When the gripper moves up to a panel, something has to set how far the edge goes in. That is this part, one on each outer side of the head, adjusted by hand.

Datum is the front face of the gripper's body. The head's sides end 38 ahead of it and are 41 high, and the panel arrives at mid-height. Each side has a flat recess 1.9 deep: a channel 25.6 wide that starts at 6.9 and opens to the full height at 26.1. The channel's corners are rounded, 4.3 at the closed end and 2.7 at the mouth. Two M4 cap screws stand in it at 28.8, 7.8 above and below the middle.

The stopping edge must move from 38 to 54 and stay where it is clamped, though panel edges knock against it on every cycle. The part should not add width to the head. Oil and splinters are normal. 2,400 a year.

A flat plate as thick as the recess, 1.9, adds no width. Sharp panel edges would notch mild steel, so I laser-cut it from hardened spring strip, then tumble and blacken it. The shape needs no other machining.

Its front is 41 high, 31 of it straight between the corner radii, so the panel meets a solid edge even if it sits off centre. A 25 wide tongue runs back in the channel and keeps the plate roughly square. With 0.3 of play each side, at the tongue and at the screws, it can still tilt 3° at 6 mm of travel, which is 1.6 over the straight 31.

Two slots, 4.6 wide with 16 between end centres, give the travel from 38 to 54. An M4 head is 7 across and bears on 1.2 each side of a slot. Two screws 15.6 apart also stop the plate from turning, but only by their grip: while they are slack, the slots let it turn.

That grip has to hold: from about 12 mm of travel the tongue's straight sides have left the channel, and only the screws hold the plate square. At every setting, and above all near full reach, the fitter should check both plates against a straight edge.

The model, in CadQuery:

```python
"""Stop plate, laid flat and drawn as if pushed right back.

x runs ahead from the front face of the gripper's body, y is the height from the middle, and z runs outward from the recess's floor.
"""

import cadquery as cq

BLOCK = 41
PLATE_L = 38
PLATE_R = 5
STOP_T, STOP_BACK, STOP_NECK, TONGUE_W = 1.9, 7.2, 26.4, 25
TONGUE_R = 4
STOP_ROOT_R = 3
STOP_SCREW_X = 28.8
STOP_SCREW_Z = 7.8
STOP_SLOT_W, STOP_TRAVEL = 4.6, 16

half = [
    (PLATE_L, BLOCK / 2),
    (STOP_NECK, BLOCK / 2),
    (STOP_NECK, TONGUE_W / 2),
    (STOP_BACK, TONGUE_W / 2),
]
root_corners = cq.selectors.BoxSelector(
    (STOP_NECK - 1, -TONGUE_W / 2 - 1, 0),
    (STOP_NECK + 1, TONGUE_W / 2 + 1, STOP_T),
)
slot_x = STOP_SCREW_X - STOP_TRAVEL / 2

plate = (
    cq.Workplane("XY")
    .polyline(half + [(x, -y) for x, y in reversed(half)])
    .close()
    .extrude(STOP_T)
    .edges("|Z")
    .edges(root_corners)
    .fillet(STOP_ROOT_R)
    .edges("|Z and >X")
    .fillet(PLATE_R)
    .edges("|Z and <X")
    .fillet(TONGUE_R)
)

stop_slots = (
    cq.Workplane("XY")
    .pushPoints([(slot_x, STOP_SCREW_Z), (slot_x, -STOP_SCREW_Z)])
    .slot2D(STOP_TRAVEL + STOP_SLOT_W, STOP_SLOT_W)
    .extrude(STOP_T)
)

result = plate.cut(stop_slots)
```
